Design the core of a driven wheel for a slow, heavy cart. Measured from the wheel's centre along its axis, the shaft has a 100 mm seat from -80 to 78, with a shoulder at -80 and a spacer at 80, both 120 mm in diameter. A key 28 x 16 x 125 mm, sunk 10 mm in the shaft, drives it. A bonded polyurethane tread brings the wheel to 400 mm diameter and 250 mm width. Bearing housings stand at ±135 mm. The wheel carries 78 kN and up to 6,200 N m, in both directions, on indoor concrete. Yearly need: 120.

Hub, web and rim in one piece suit a steel sand casting, and 120 a year pay for a pattern. The mould parts at the middle of the rim, so the outside falls by 1.2° each way from 356 mm. It is blasted and left as cast, because the tread is cast onto it and needs a rough surface, not a size.

The rim is 26 mm thick at its edges, the web 30 mm, with 12 mm radii between them. The hub is 160 mm long to reach from shoulder to spacer and 156 mm across, which leaves 21.6 mm over the keyway. If the key took all the torque, 124 kN would press on 6 x 97 mm of flank, or 213 MPa; so the steel is quenched and tempered, and the bore is a press fit. Six 9 mm holes in the web hold the casting down while the hub is faced and bored.

CAD program (OpenSCAD, mm):

```openscad
// Drive core.

$fn = 96;

WHEEL_W = 250;

// Drive core
rim = 356;
width = WHEEL_W;
rim_t = 26;
web = 30;
hub = 156;
hub_l = 160;

WHEEL_BORE = [-80, [100, 80]];    // H7 on t6
DRAFT = 1.2;
CAST_R = 12;
WHEEL_KEY = [28, 16, 125, 10];
KEY_PLAY = 0.4;
WEB_HOLE = 9;
WEB_HOLES = [235, 6];             // pitch circle, count
lead = 1;
eps = 0.01;

rim_edge = rim / 2 - width / 2 * tan(DRAFT);

function keyway_top(key, d) = d / 2 + key[1] - key[3] + KEY_PLAY;

module keyway(key, d, start, end) {
    translate([-key[0] / 2, 0, start - eps])
        cube([key[0], keyway_top(key, d), end - start + 2 * eps]);
}

module holes(d, start, end, pcd, count) {
    for (k = [0 : count - 1])
        rotate([0, 0, 360 * k / count])
            translate([pcd / 2, 0, start])
                cylinder(d = d, h = end - start, $fn = 48);
}

// (radius, z) along the bore, with a lead-in chamfer on both edges.
function contour(start, d, end) = [
    [d / 2 + lead, start],
    [d / 2, start + lead],
    [d / 2, end - lead],
    [d / 2 + lead, end]
];

// Hub, web and rim of a cast wheel core, parted in the middle. The rim is blasted and left as cast
module core_section(inside) {
    rim_in = rim_edge - rim_t;
    half = [
        [hub / 2, hub_l / 2],
        [hub / 2 + 4, web / 2],
        [rim_in - 5, web / 2],
        [rim_in, width / 2],
        [rim_edge, width / 2]
    ];
    lower = [for (k = [len(half) - 1 : -1 : 0]) [half[k][0], -half[k][1]]];

    offset(r = -CAST_R, $fn = 32)
        offset(delta = CAST_R)
            polygon(concat(half, [[rim / 2, 0]], lower, inside));
}

difference() {
    rotate_extrude($fn = 120)
        core_section(contour(WHEEL_BORE[0], WHEEL_BORE[1][0], WHEEL_BORE[1][1]));
    union() {
        keyway(WHEEL_KEY, WHEEL_BORE[1][0], WHEEL_BORE[0], WHEEL_BORE[1][1]);
        holes(WEB_HOLE, -web, web, WEB_HOLES[0], WEB_HOLES[1]);
    }
}
```
